A UK mains plug is built by moulding a plastic carrier round its pins, joining on the cores and then covering the back with soft plastic. This is its earth pin.

- BS 1363 shape outside the plug's face: 8 x 4 mm, 22.7 mm long, bare metal all the way, tapered tip.
- Carrier: 3.5 mm thick behind the face, with a boss to 5.3 mm round the pin.
- Core: 1.5 mm2 stranded copper, arriving parallel to the face and square to the pin's wide sides. Tools for the joint can reach it from behind.
- Room behind the face: 16 mm.
- The pin opens the socket's shutters at each use, and must not shift in the carrier.
- Fault current only, but the joint must last the product's life.
- 30,000 a year.

This pin carries no current in normal use, but it takes the push of the shutters and must never lose its core. I make it from 70/30 brass bar, sawn, milled, drilled and nickel plated. The brass is soft enough to crimp.

It needs no sleeve, so the outer 22.7 mm keeps the full 8 x 4 mm section, with a taper over the last 1.4 mm. Inside the carrier, from 0.5 to 4.5 mm behind the face, the section drops by 0.4 mm all round. Plastic fills this shallow neck and locks the pin both ways, and 3.2 x 7.2 mm of brass is left.

The pin runs on to 14 mm behind the face. A 2 mm hole goes through its 4 mm thickness at 11.7 mm, and the stripped core is pushed in. Only 1.3 mm of brass lies between the hole and the pin's end, so a punch from behind can dent it on to the strands. No separate ferrule or solder is needed.

The model, in OpenSCAD:

```openscad
// Earth pin.

$fn = 96;

PIN_TIP = 1.4;
CRIMP_TOP = 14;
PIN_HOLE = [2, 11.7];  // diameter, height

size = [4, 8];
out = 22.7;
neck = [0.5, 4.5];
depth = 0.4;
tip_draft = 30;
eps = 0.1;

// Straight bar between two heights.
module bar(size, z0, z1) {
    translate([-size.x / 2, -size.y / 2, z0])
        cube([size.x, size.y, z1 - z0]);
}

// Tip that narrows downward from z = 0.
module tip() {
    inset = PIN_TIP * tan(tip_draft);
    mirror([0, 0, 1])
        linear_extrude(PIN_TIP, scale = [1 - 2 * inset / size.x, 1 - 2 * inset / size.y])
            square(size, center = true);
}

module pin() {
    hull() {
        bar(size, PIN_TIP - out, neck[0]);
        translate([0, 0, PIN_TIP - out]) tip();
    }
    bar([size.x - 2 * depth, size.y - 2 * depth], neck[0] - eps, neck[1] + eps);
    bar(size, neck[1], CRIMP_TOP);
}

difference() {
    pin();
    translate([0, 0, PIN_HOLE[1]])
        rotate([0, 90, 0])
            cylinder(d = PIN_HOLE[0], h = 20, center = true);
}
```
